Please design the bracket that holds the outer edge of a truck's wheel carrier. The carrier is a 20 mm plate that lies on top of it; the bracket stands out from an 8 mm steel cross wall.

Measure from the wall's face and from the carrier's underside. Three M10 screws come down through the carrier at 41, 136 and 254 mm from the wall, in one line square to it. The wall continues at least 300 mm below the carrier.

A wheel under the carrier pushes up 196 mm from the wall. This bracket's share is 3.9 kN standing and about 12 kN over a sill.

Room: a bearing ring under the carrier stands 12 mm to one side of the screw line, and a side wall stands 18 mm to the other. A rounded cover ends the space 320 mm from the wall. Each truck has two, so 300 a year.

This is a cantilever on a thin wall, so the wall is the weak partner. The bracket is 195 mm deep where it meets the wall. That turns the sill load, 12 kN x 196 mm = 2.35 kN m, into a couple of about 12 kN at the ends of a long weld. The plate itself sees only 2.35 kN m / 126,750 mm³ = 19 MPa there.

It is laser-cut from 20 mm S355. The thickness comes from the M10 threads, which are tapped 26 mm deep into the top edge and keep 5 mm of steel on each side. It also fits the room: 2 mm remain to the bearing ring and 8 mm to the side wall.

The top edge runs 276 mm out, 22 mm past the last screw. The lower edge runs level for 56 mm and then slopes up to a 50 mm nose, since the moment falls toward the end. The bracket is welded to the wall and powder-coated with it.

The model, in CadQuery:

```python
"""Outer bracket. The wall's face is at y = -344, and the bracket stands out from it toward -y; the carrier's underside is at z = 365, and the screw line at x = 0."""

import cadquery as cq

SEAM_Y = -344
CARRIER_Z = (365, 385)
CARRIER_BOLT_Y = (-385, -480, -598)

nose = [(-620, 315)]

bracket = (
    cq.Workplane("YZ", origin=(-10, 0, 0))
    .polyline([(SEAM_Y, 170), (SEAM_Y, CARRIER_Z[0]), (-620, CARRIER_Z[0]), *nose, (-400, 170)])
    .close()
    .extrude(20)
    .edges("|X and (not >Y) and (not >Z)")
    .fillet(10)
)

bracket = (
    bracket.copyWorkplane(cq.Workplane("XY", origin=(0, 0, CARRIER_Z[0])))
    .pushPoints([(0, y) for y in CARRIER_BOLT_Y])
    .hole(10, 26)
)

result = bracket
```
